Between a touchscreen and its metal bezel we need something that keeps dust and splashes out and spares the glass. The glass is 236 x 144 mm with R2 corners. It lies in a bezel pocket of 236.6 x 144.6 mm, pressed forward by clamps behind it. The bezel's opening is 224 x 126 mm, R2. All are centred on one axis. The flat faces of bezel and glass are 2 mm apart when the clamps are tight. Nothing may show in the opening, and finger pressure must not bring the glass onto metal. Room temperature; 60 a year.

A soft frame has to fill a 2 mm gap all round. I cut it by laser from 3 mm foam sheet, which needs no tool at 60 a year. The clamps squeeze it by a third, enough to follow small errors in both faces while it still pushes back on the glass.

The outside is the glass's own size, 236 x 144 mm, so the bezel pocket centres it with 0.3 mm of play on each side. The window is 225 x 127 mm, 0.5 mm back from the bezel's opening all round, so the inner edge stays out of sight. That leaves bands 5.5 mm wide at the ends and 8.5 mm along the top and bottom.

CAD program (OpenSCAD, mm):

```openscad
// Screen gasket.

$fn = 96;

SCREEN_VIEW = [224, 126];
GASKET_T = 3;
SCREEN = [236, 144];
SCREEN_R = 2;

eps = 0.01;

// A rounded rectangle (width, height), raised along the z axis.
module slab(size, radius, thickness) {
    linear_extrude(thickness)
        offset(r = radius)
            square([size[0] - 2 * radius, size[1] - 2 * radius], center = true);
}

module gasket(clearance = 0.5) {
    difference() {
        slab(SCREEN, SCREEN_R, GASKET_T);
        translate([0, 0, -eps])
            slab([SCREEN_VIEW[0] + 2 * clearance, SCREEN_VIEW[1] + 2 * clearance],
                 SCREEN_R + clearance, GASKET_T + 2 * eps);
    }
}

gasket();
```
